A prosthetic wrist's plastic collar is screwed to the end face of a metal spindle. Tightened on the plastic alone, the four screws would slacken as it creeps. This piece goes round each screw to prevent that.
- Collar floor: 4.6 mm thick over the spindle's face, with a 3.98 mm hole that opens to 4.6 mm at the top.
- Screw: M2.5, button head 4.7 mm across, from above.
- The screws stand 23 mm apart in the direction of bending. The wrist tips the collar with up to 4.2 N m, which lifts it with about 91 N at each of two screws.
- The piece must stay in the collar when the screws are out.
- 80 a year.

The screw should clamp metal on metal, so the piece is a flanged tube that reaches through the floor: 4.57 mm under the flange, resting on the spindle once the screw is tight. Brass turns quickly from bar and carries the clamp easily. The tube is 4 mm outside and 2.7 mm inside, an area of 6.8 mm², so even the whole of a 500 N clamp would give only 73 MPa.

Its 4 mm outside is 0.02 mm over the hole, a light press that keeps it in the collar. A 0.1 mm bevel at the end starts it.

The flange, 6 mm across and 0.8 mm thick, holds the collar down. Outside the hole's 4.6 mm mouth it bears on 11.7 mm², so 91 N presses the plastic with about 8 MPa. The screw head alone, at 4.7 mm, would hardly reach past that mouth.

If tube and floor were both 4.6 mm, the flange would only just touch the plastic: a floor printed 0.1 mm thin would leave the collar 0.1 mm loose. So the tube is 0.03 mm shorter than the floor, and the flange nips the plastic before the tube meets the spindle. With a stiffness of about 2 GPa for the plastic, the nip takes some 150 N of the 500 N clamp, which is 13 MPa under the flange, and the tube carries the rest. The wrist's 91 N can raise the pressure under the flange to 21 MPa at most. The 4.57 mm suits a floor of just 4.6 mm. Before the sleeves are made, measure the printed floor and turn the tube 0.03 mm shorter than it.

The model, in CadQuery:

```python
"""Collar sleeve, drawn upside down: the flange's upper face lies at z = 0, and the tube points to +z."""

import cadquery as cq

COLLAR_FLOOR = (120.2, 124.5)
RING_Z = 110.7
SPINDLE_FLANGE = 1.2
SPINDLE_L = 10.4
SPINDLE_Z = RING_Z - SPINDLE_FLANGE
COLLAR_SEAT = SPINDLE_Z + SPINDLE_L
SLEEVE_NIP = 0.03  # the tube is so much shorter than the floor, which is measured first
SLEEVE_D, SLEEVE_BORE, SLEEVE_FLANGE, SLEEVE_EDGE, SLEEVE_L = 4, 2.7, (6, 0.8), 0.1, COLLAR_FLOOR[1] - COLLAR_SEAT - SLEEVE_NIP  # the collar's screws are tightened on these, metal to metal


flange, thickness = SLEEVE_FLANGE
sleeve = (
    cq.Workplane("XY")
    .circle(flange / 2)
    .extrude(thickness)
    .faces(">Z")
    .workplane()
    .circle(SLEEVE_D / 2)
    .extrude(SLEEVE_L)
    .faces(">Z")
    .edges()
    .chamfer(SLEEVE_EDGE)
    .faces(">Z")
    .workplane()
    .hole(SLEEVE_BORE)
)

result = sleeve
```
